Between a gripper's swivel and its handle plate, this piece keeps 84 mm of distance and carries the suction air up. The swivel's lower face is the datum. There it has a 74.96 mm bore and four M8 threads on a 90 mm circle; a spindle tip, 40 mm across, comes 12 mm below the face and needs a shaft seal of 62 mm outside diameter and 7 mm width. Below the neck lie the handle plate, with a 60.4 mm hole, and a suction drum, with a 60 mm hole, each 10 mm thick. The same four screws hold all of it. A 50 mm vent flap lies on the handle plate, centred 84 mm from the axis; it tips up about a pivot 150 mm from the axis and 16 mm above the plate. About 0.6 kN hangs below, and the operator swings every gram of it by hand. 120 a year.

Because the operator moves this mass all day, the neck is aluminium 6061, turned from bar and drilled. The main body weighs about 1.7 kg; in steel it would be about 5 kg.

It is 108 mm across. Four 9 mm holes on the 90 mm circle then have 4.5 mm of metal outside them, and the vent flap's edge, 59 mm from the axis, is 5 mm clear when shut and still over 3 mm clear as it tips up. The long screws pass right through and clamp drum, plate and neck to the swivel, so the neck needs no threads. Each carries only about 150 N of the weight.

A 5 mm spigot on top centres it in the swivel's bore. Inside lies the seal's 62 mm recess, with a shoulder below, and then a 44 mm air bore. An 18 mm spigot underneath passes the handle plate and centres the drum.

The part in CadQuery (millimetres):

```python
"""Tool neck; z = 0 is the swivel's lower face, and z points down."""

import cadquery as cq

CLEAR = {4: 4.5, 5: 5.5, 6: 6.6, 8: 9, 10: 11, 12: 13.5, 16: 17.5}
SPIGOT_PLAY = 0.06  # comes off a spigot

WRIST_BEARING = dict(bore=45, outside=75, width=20, cone=20, cup=15.5, roller=7.2, count=23, angle=14.6)  # ISO 355, 32009
WRIST_SEAT = WRIST_BEARING["outside"] - 0.04  # P7
DUCT_SEAL = (40, 62, 7)
CAP_SPIGOT_L = 5
TOOL_NECK_D, TOOL_NECK_H, TOOL_NECK_BORE, TOOL_SPIGOT, TOOL_SPIGOT_L = 108, 84, 44, 60, 18
TOOL_SCREWS = dict(radius=90 / 2, startAngle=45, angle=360, count=4)

CAP_SPIGOT = WRIST_SEAT - SPIGOT_PLAY

spigot = TOOL_SPIGOT - SPIGOT_PLAY
lead_in = 0.8

neck = (
    cq.Workplane("XY")
    .circle(TOOL_NECK_D / 2)
    .extrude(TOOL_NECK_H)
    .edges("%CIRCLE")
    .chamfer(lead_in)
    # tool spigot
    .faces(">Z")
    .workplane()
    .circle(spigot / 2)
    .extrude(TOOL_SPIGOT_L)
    .faces(">Z")
    .edges()
    .chamfer(lead_in)
    # cap spigot and the duct seal's seat
    .faces("<Z")
    .workplane()
    .circle(CAP_SPIGOT / 2)
    .extrude(CAP_SPIGOT_L)
    .faces("<Z")
    .workplane()
    .circle(DUCT_SEAL[1] / 2)
    .cutBlind(-(CAP_SPIGOT_L + DUCT_SEAL[2] + 1))
    .faces("<Z")
    .edges()
    .chamfer(lead_in)
    # bore and screw holes
    .faces("<Z")
    .workplane(origin=(0, 0, 0))
    .hole(TOOL_NECK_BORE)
    .faces("<Z")
    .workplane(origin=(0, 0, 0))
    .polarArray(**TOOL_SCREWS)
    .hole(CLEAR[8])
)

result = neck
```
